Two end walls of a bench-mounted router jig stand 370 mm apart, and this lower cross-member ties them together. Measured back from the jig's work face and up from the bench, 4.8 mm tapping screws come through each wall at (35, 16) and (117, 16). A tilting work plate comes to rest square when its M6 stop screw, at mid-length and 27 mm up, meets this member 26 mm back; the hanging work presses it there with about 25 N. A 50 N side push acts on the frame 235 mm above the bench. The walls cover 23.5 to 128 mm back, and the space up to 60 mm high is free. Only the walls' feet should touch the bench. The jig must stay light to carry, and 2,500 are needed a year.

The same section serves along the whole length, so I extrude it in 6063-T6, saw it to 370 mm and anodise it. No drilling or milling follows.

The section is a channel with its open side down, 100 mm deep, 26 mm high and 3 mm thick. It weighs about 0.53 kg (535 mm² × 370 mm), where a solid bar of that outline would weigh 2.6 kg. Its wide, square-cut ends seat on the walls and help the frame against the side push.

Two screw ports, 3.8 mm in bore, are part of the section and take the tapping screws directly. Each is open downward, so the die needs no closed hollow, and a short 3 mm web ties it to the nearest side.

The front side stands at 26 mm and is the stop face. The screw meets it just below the top web, where the corner stiffens it. The underside is 6 mm above the bench.

The model, in CadQuery:

```python
"""Bottom extrusion."""

from math import cos, radians, sin
import cadquery as cq

SPAN = 370
BOTTOM_PORTS = [(35, 16), (117, 16)]
PORT_D, PORT_BOSS = 3.8, 9.2
BASE_Y, BASE_Z, BASE_WALL = (26, 126), (6, 32), 3


def polar(r, angle, centre=(0, 0)):
    return centre[0] + r * cos(radians(angle)), centre[1] + r * sin(radians(angle))


def section():
    """The section plane (y, z) at the left end of the extrusion."""
    return cq.Workplane("YZ", origin=(-SPAN / 2, 0, 0))


def panel(u, v, radius=0):
    """A full-length bar between the limits u and v."""
    bar = (
        section()
        .center(sum(u) / 2, sum(v) / 2)
        .rect(u[1] - u[0], v[1] - v[0])
        .extrude(SPAN)
    )
    return bar.edges("|X").fillet(radius) if radius else bar


def screw_ports(body, places, facing):
    """Add open ports for 4.8 mm tapping screws to the body."""
    body = body.union(section().pushPoints(places).circle(PORT_BOSS / 2).extrude(SPAN))
    body = body.cut(section().pushPoints(places).circle(PORT_D / 2).extrude(SPAN))
    for at in places:
        mouth = [at, polar(7, facing - 35, at), polar(7, facing + 35, at)]
        body = body.cut(section().polyline(mouth).close().extrude(SPAN))
    return body


(front, back), (low, high) = BASE_Y, BASE_Z

bottom = panel(BASE_Y, BASE_Z, 1).cut(
    panel((front + BASE_WALL, back - BASE_WALL), (low - 5, high - BASE_WALL), 2)
)
for wall, (y, z) in zip((front + 1, back - 1), BOTTOM_PORTS):
    bottom = bottom.union(panel(sorted((wall, y)), (z - 1.5, z + 1.5)))
bottom = screw_ports(bottom, BOTTOM_PORTS, -90)

result = bottom
```
